- Closes the grease-filled gear case on a robot wrist and carries the trunnion on which the wrist swings. 4,000 a year; splashes outside.
- Datum: case face, bend axis at (0,0), y outward (mm).
- Case outline: (-42,-38) (12,-44) (32,-68) (79,-68) (79,18) (40,42) (-42,42), well rounded. M3 threads: (-37,0) (0,37) (0,-37) (35,-60) (70,-59) (52,22).
- 4 mm dowels stand 5 proud at (38,28) and (58,-62); their distance may stray.
- A 53 mm gear at (48.5,-30) stands out to y 1.8, its 10 mm nut and thread to y 5.
- Trunnion: 38 mm flange, 19 mm spigot, six M3 on 25.5, first at 30°; 0.6 kN sideways.
- Before the trunnion goes on, a 4 mm hex driver must reach six screws on 27, first at 0°.
- A fixed cheek passes at y 9.
- A 4 mm pin sets the joint's zero at (56,8).

The trunnion's place depends on this lid, so it is a located plate and not a pressed cover. I mill it from 6061: light at the end of an arm, and accurate without a die.

- It is 7 mm thick, which leaves 2 mm to the cheek. The outline stays 1 mm inside the case, so cast scatter never leaves it overhanging.
- The dowel nearest the trunnion fits a 4.02 mm hole and fixes the position. The far one runs in a slot 4.04 × 5 mm along the line of the two and only stops rotation.
- A 54.5 mm pocket, 2.5 deep, clears the gear. A 14 mm one, 3 deeper, clears nut and thread and leaves 1.5 mm of floor.
- Six 5.5 mm holes let the driver through; the trunnion closes them later.
- The M3 heads sink 3.5 mm, clear of the cheek.
- The zero hole is blind, so grease stays in.

The part in FreeCAD (millimetres):

```python
"""Gear cover. The case face, the brief's y 0, lies at y = 61 here; points on it are (x, z)."""

import math
import FreeCAD as App
import Part
from FreeCAD import Vector

CLEAR = {3: 3.4, 5: 5.5}  # ISO 273 medium
SPOT = {3: 6.5}
LEAD_IN = 0.5
DRILL_POINT = 140
PLAY = 0.04
PIN_PLAY = 0.02  # on a pressed dowel, in the piece that comes off it
CENTRE = (0, 0)
Y = Vector(0, 1, 0)


def polar(r, angle, at=CENTRE):
    return at[0] + r * math.cos(math.radians(angle)), at[1] + r * math.sin(math.radians(angle))


def circle(d, count, start=0, at=CENTRE):
    return [polar(d / 2, start + 360 * k / count, at) for k in range(count)]


def oblong(u0, u1, v0, v1, r=0):
    return [(u0, v0, r), (u1, v0, r), (u1, v1, r), (u0, v1, r)]


def swung(points, angle, at=CENTRE):
    return [(*polar(math.hypot(*p[:2]), math.degrees(math.atan2(p[1], p[0])) + angle, at), *p[2:]) for p in points]


def turns(corners):
    """Each corner with its radius, the ways in and out, and the angle that it turns through (left is positive)."""
    for before, here, after in zip(corners[-1:] + corners[:-1], corners, corners[1:] + corners[:1]):
        p = Vector(here[0], here[1], 0)
        a = (p - Vector(before[0], before[1], 0)).normalize()
        b = (Vector(after[0], after[1], 0) - p).normalize()
        yield p, here[2], a, b, math.atan2(a.cross(b).z, a.dot(b))


def grown(corners, by, least=1):
    """The outline that lies so far outside this one."""
    hand = math.copysign(1, sum(t[4] for t in turns(corners)))
    out = []
    for p, r, a, b, turn in turns(corners):
        q = p + Vector(a.y + b.y, -a.x - b.x, 0) * (hand * by / (1 + a.dot(b)))
        out.append((q.x, q.y, r and max(r + by * math.copysign(1, turn * hand), least)))
    return out


TWIST_OFFSET = 30
BEND_ZERO = (56, 8)
GEAR_FACE = 61
MODULE = 1
DRIVER_TEETH = 63
DRIVEN_TEETH = 51
PINION_AT = (math.sqrt((MODULE * (DRIVER_TEETH + DRIVEN_TEETH) / 2) ** 2 - TWIST_OFFSET ** 2), -TWIST_OFFSET)
GEAR_CASE = [(-42, -38, 36), (12, -44, 20), (32, -68, 10), (79, -68, 8), (79, 18, 8), (40, 42, 30), (-42, 42, 40)]
GEAR_COVER_SCREWS = [(-37, 0), (0, 37), (0, -37), (35, -60), (70, -59), (52, 22)]
CLOCKING_PIN, LOCATING_PIN = (58, -62), (38, 28)
PIN_SLOT_WIDE, PIN_SLOT_LONG = 4 + PLAY, 5
PIN_LINE = math.degrees(math.atan2(LOCATING_PIN[1] - CLOCKING_PIN[1], LOCATING_PIN[0] - CLOCKING_PIN[0]))
PIN_SLOT = swung(oblong(-PIN_SLOT_LONG / 2, PIN_SLOT_LONG / 2, -PIN_SLOT_WIDE / 2, PIN_SLOT_WIDE / 2, 1.9), PIN_LINE, CLOCKING_PIN)
OUTPUT_SCREWS = circle(27, 6)
TRUNNION_SCREWS = circle(25.5, 6, 30)
GEAR_COVER_TOP, TRUNNION_PILOT = GEAR_FACE + 7, 19
GEAR_COVER = grown(GEAR_CASE, -1)


def spot(level, at=CENTRE):
    return Vector(at[0], level, at[1])


def rim(level, corners):
    """A closed wire of straights and corner arcs."""
    bends = []
    for p, r, a, b, turn in turns(corners):
        leg, rise = r * math.tan(abs(turn) / 2), r * (1 / math.cos(turn / 2) - 1)
        points = [p - a * leg, p + (b - a).normalize() * rise, p + b * leg]
        bends.append([spot(level, (q.x, q.y)) for q in points])
    edges = []
    for here, after in zip(bends, bends[1:] + bends[:1]):
        edges.append(Part.Arc(*here).toShape())
        edges.append(Part.LineSegment(here[-1], after[0]).toShape())
    return Part.Wire(edges)


def slab(corners, start, end):
    """An outline drawn along Y."""
    return Part.Face(rim(start, corners)).extrude(spot(end - start))


def drum(d, start, end, at=CENTRE):
    return Part.makeCylinder(d / 2, end - start, spot(start, at), Y)


def reamed(level, at, d, depth):
    """A blind reamed hole down from this level, with its drill point."""
    r, drill, deep = d / 2, (d - 0.2) / 2, depth + 1
    tip = deep + drill / math.tan(math.radians(DRILL_POINT / 2))
    profile = [(0, 1), (r, 1), (r, -depth), (drill, -depth), (drill, -deep), (0, -tip), (0, 1)]
    wire = Part.makePolygon([Vector(at[0] + radius, level + h, at[1]) for radius, h in profile])
    return Part.Face(wire).revolve(spot(0, at), Y, 360)


below, over = GEAR_FACE - 1, GEAR_COVER_TOP + 1

cuts = [
    # driven gear room
    drum(54.5, below, GEAR_FACE + 2.5, PINION_AT),
    # nut room
    drum(14, below, GEAR_FACE + 5.5, PINION_AT),
    # zero hole
    reamed(GEAR_COVER_TOP, BEND_ZERO, 4, 3.5),
    # trunnion pilot
    drum(TRUNNION_PILOT, below, over),
    Part.makeCone(TRUNNION_PILOT / 2 + LEAD_IN, TRUNNION_PILOT / 2, LEAD_IN, spot(GEAR_FACE), Y),
    # locating pin
    drum(4 + PIN_PLAY, below, over, LOCATING_PIN),
    # slot of the clocking pin
    slab(PIN_SLOT, below, over),
]
# driver ways
cuts += [drum(CLEAR[5], below, over, at) for at in OUTPUT_SCREWS]
# trunnion screws
cuts += [drum(3, below, over, at) for at in TRUNNION_SCREWS]
# screws
for at in GEAR_COVER_SCREWS:
    cuts.append(drum(CLEAR[3], below, over, at))
    cuts.append(drum(SPOT[3], GEAR_COVER_TOP - 3.5, over, at))

piece = slab(GEAR_COVER, GEAR_FACE, GEAR_COVER_TOP)
for cut in cuts:
    piece = piece.cut(cut)

result = piece.removeSplitter()
Part.show(result)
```
